- Removable weather cover over the electronics in a spraying drone's hub.
- Datum: hub centre, at the height of the arms' axes; nose toward -y.
- It closes on a foam strip, 4 mm wide and 3 mm thick, to be pressed to 2 mm. The strip lies on a shell's rim at z = 26, whose flats are 173 mm from the centre at the arms and 171 mm at nose and tail.
- M3 threads await it in a plate with its top at z = 28, at (±41, -136) and (±41, 152). The screws have 5.5 mm heads, on nylon sealing washers 6 mm wide and 1 mm thick.
- Modules in the middle, 54 mm wide, reach z = 47 between y = -85 and 82.
- A camera 98 mm wide sits on the nose wall, from z = -4 to 31. Its view must stay free and the seam above it tight.
- Sun, rain, rotor wash, farm chemicals; taken off for service.
- 300 a year, from a mould that can't unscrew threads.

This is a thin outdoor shell, so I mould it in ASA, which keeps its strength in sunlight. The wall is 2 mm, and about 1.8 mm on the roof's steep flanks. The roof is curved both ways, which stiffens it and sheds water, and it rises to about 73 mm, well over the modules.

The skirt leans in 25°, so it leaves a two-part mould freely and closes over the foam's outer edge. At the nose the edge rises over the camera to z = 32 and drops in a fang on either side. The skirt can't reach the foam there, and elsewhere its sloping inner face alone would only wedge the outer 1.1 mm of the strip. So an inner lip runs round the whole cover, with its foot at z = 28, and presses the strip to 2 mm. The lip has 1° of draft, which keeps its outer face within the skirt's wall and leaves no gap between the two. The wall is up to 3.6 mm thick there, and 4 mm at the corners, so a faint sink mark may show outside.

Four screw wells stand on the plate at z = 28. Their floors stop the cover at the right height, so nobody can crush the gasket by overtightening. The wells widen upward from 6.4 mm for draft and keep the screw heads below the roof. Rain can stand in them, so the sealing washers must shut the screw holes. Their roots are rounded 0.5 mm.

The model, in FreeCAD:

```python
"""Canopy."""

import math

import FreeCAD as App
import Part
from FreeCAD import Vector

ARM_STEP = 60
SIDES = (1, -1)
CLEAR = {3: 3.4, 4: 4.5, 5: 5.5}
HUB_R = 173
LOBE_HALF, HUB_NOTCH, ARM_FACE = 34, (150, 56), (-62, 42)
PLATE_T = 3
CLAMP_H = 50
PLATE_Z = CLAMP_H / 2
PLATE_TOP = PLATE_Z + PLATE_T
SHELL_T = 2
SHELL_BLEND, BOSS_BLEND = SHELL_T / 2, SHELL_T / 4  # inside corners of walls, and roots of bosses
BELLY_TOP = 26
SEAM_Z, SKIRT_LEAN, SKIRT_LAP = 26.5, 25, 2.3
GATE_LAND_X = HUB_R + 1.6
ROOF = [(-220, 84, 128, 37, 34, 32), (-165, 100, 136, 51, 47, 44), (-110, 114, 140, 61, 53, 47),
        (-55, 104, 122, 68, 62, 43), (0, 94, 111, 72, 68, 50), (55, 87, 109, 73, 70, 43),
        (110, 81, 106, 67, 64, 44), (165, 74, 102, 50, 48, 39), (220, 66, 98, 28, 26, 22)]
FANG = [(46, 32), (51, 29), (53, 3), (57, 3), (76, SEAM_Z)]  # the canopy's edge beside the camera: x, z
LIP_INSET, LIP_DRAFT, GASKET_FITTED = 0.5, 1, 2  # the lip, its outside within the skirt's wall, and the gasket under it
CANOPY_SCREWS = [(x, y) for x in (41, -41) for y in (-136, 152)]
Z = Vector(0, 0, 1)


def sin(a):
    return math.sin(math.radians(a))


def cos(a):
    return math.cos(math.radians(a))


def tan(a):
    return math.tan(math.radians(a))


def polar(angle, r, across=0):
    return (r * cos(angle) - across * sin(angle), r * sin(angle) + across * cos(angle))


def line(a, b):
    return Part.LineSegment(a, b).toShape()


HUB_QUARTER = [(HUB_R, LOBE_HALF), HUB_NOTCH, *(polar(ARM_STEP, HUB_R, t) for t in ARM_FACE)]
HUB_HALF = HUB_QUARTER + [(-x, y) for x, y in reversed(HUB_QUARTER)]
HUB_CORNERS = [Vector(s * x, s * y, 0) for s in SIDES for x, y in HUB_HALF]


def with_neighbours(points):
    return zip(points[-1:] + points[:-1], points, points[1:] + points[:1])


def hub_outline(inset, z=0, radius=8):
    """The hub's plan: a flat at each arm, at nose and tail, and a waist beside each side arm."""
    corners = []
    for a, b, c in with_neighbours(HUB_CORNERS):
        m, n = Z.cross(b - a).normalize(), Z.cross(c - b).normalize()
        corners.append(b + (m + n) * (inset / (1 + m.dot(n))) + Z * z)
    arcs = []
    for a, b, c in with_neighbours(corners):
        u, v = (a - b).normalize(), (c - b).normalize()
        half = u.getAngle(v) / 2
        reach = radius / math.tan(half)
        middle = b + (u + v).normalize() * (radius / math.sin(half) - radius)
        arcs.append((b + u * reach, middle, b + v * reach))
    edges = []
    for arc, following in zip(arcs, arcs[1:] + arcs[:1]):
        edges.append(Part.Arc(*arc).toShape())
        edges.append(line(arc[2], following[0]))
    return Part.Wire(edges)


def roof_section(row, wall):
    """Across the canopy: a crown, a hollow flank and a low wing on each side."""
    y, crown, foot, top, edge, wing = row
    peak, brow = Vector(0, y, 2 * top - edge - wall), Vector(crown - wall / 3, y, edge - wall)
    valley, rim = Vector(foot - wall / 3, y, wing - wall), Vector(HUB_R + 30, y, wing - 12 - wall)
    hem = Vector(rim.x, y, -10)
    right = [brow + (valley - brow) * 0.2, valley + (brow - valley) * 0.4, valley + (rim - valley) * 0.15]

    # the crown and both brows are one smooth curve
    over = Part.BSplineCurve()
    over.buildFromPolesMultsKnots(
        [Vector(-right[0].x, y, right[0].z), Vector(-brow.x, y, brow.z), peak, brow, right[0]],
        [3, 1, 1, 3], [0, 1, 20, 21], False, 2)
    hollow = Part.BezierCurve()
    hollow.setPoles([right[1], valley, right[2]])

    flank = [line(right[0], right[1]), hollow.toShape(), line(right[2], rim), line(rim, hem)]
    other = [e.mirror(Vector(0, 0, 0), Vector(1, 0, 0)) for e in reversed(flank)]
    return Part.Wire([over.toShape(), *flank, line(hem, Vector(-hem.x, y, hem.z)), *other])


def canopy_body(wall):
    skirt = Part.makeLoft(
        [hub_outline((z - SEAM_Z) * tan(SKIRT_LEAN) - SKIRT_LAP + wall / cos(SKIRT_LEAN), z) for z in (-wall - 1, 80)],
        True, True)
    roof = Part.makeLoft([roof_section(row, wall) for row in ROOF], True, False, False, 8)
    body = skirt.common(roof).Solids[0]

    # the edges where the roof meets the skirt
    side = skirt.Shells[0]
    rim = []
    for e in body.Edges:
        if all(v.Z > 0 for v in e.Vertexes):
            middle = e.valueAt((e.FirstParameter + e.LastParameter) / 2)
            if side.distToShape(Part.Vertex(middle))[0] < 0.01:
                rim.append(e)
    return body.makeFillet(SHELL_BLEND + SHELL_T - wall, rim)


def under_canopy():
    """All that lies below the canopy's edge, which drops to a fang on each side of the camera."""
    edge = [(-x, z) for x, z in reversed(FANG)] + FANG
    low = SEAM_Z - 120
    profile = [(-300, low), (-300, SEAM_Z), *edge, (300, SEAM_Z), (300, low), (-300, low)]
    front = Part.Face(Part.makePolygon([Vector(x, -148, z) for x, z in profile])).extrude(Vector(0, -152, 0))
    rest = Part.makeBox(600, 448, 120, Vector(-300, -148, low))
    return rest.fuse(front).removeSplitter()


def gasket_lip():
    """Runs round inside the skirt and presses the gasket; behind the camera, where the edge rises, it hangs free"""
    foot, root = BELLY_TOP + GASKET_FITTED, FANG[0][1] + 0.4
    levels = ((foot, (root - foot) * tan(LIP_DRAFT)), (root, 0))
    outside = Part.makeLoft([hub_outline(LIP_INSET + draft, z) for z, draft in levels], True, True)
    inside = Part.makeLoft([hub_outline(LIP_INSET + SHELL_T - draft, z) for z, draft in levels], True, True)
    return outside.cut(inside)


room = canopy_body(SHELL_T)
for x, y in CANOPY_SCREWS:
    room = room.cut(Part.makeCone(9.4 / 2, 10.8 / 2, 40, Vector(x, y, PLATE_TOP)))
    root = [e for e in room.Edges
            if all(math.hypot(v.X - x, v.Y - y) < 6 and v.Z > PLATE_TOP + 1 for v in e.Vertexes)]
    room = room.makeFillet(BOSS_BLEND, root)

canopy = canopy_body(0).cut(room).cut(under_canopy()).fuse(gasket_lip())
# a narrow land for the gate at each side
canopy = canopy.common(Part.makeBox(2 * GATE_LAND_X, 600, 200, Vector(-GATE_LAND_X, -300, -100)))
for x, y in CANOPY_SCREWS:  # screw wells
    canopy = canopy.cut(Part.makeCone(6.4 / 2, 7.8 / 2, 40, Vector(x, y, PLATE_TOP + SHELL_T)))
    canopy = canopy.cut(Part.makeCylinder(CLEAR[3] / 2, SHELL_T, Vector(x, y, PLATE_TOP)))

result = canopy
Part.show(result)
```
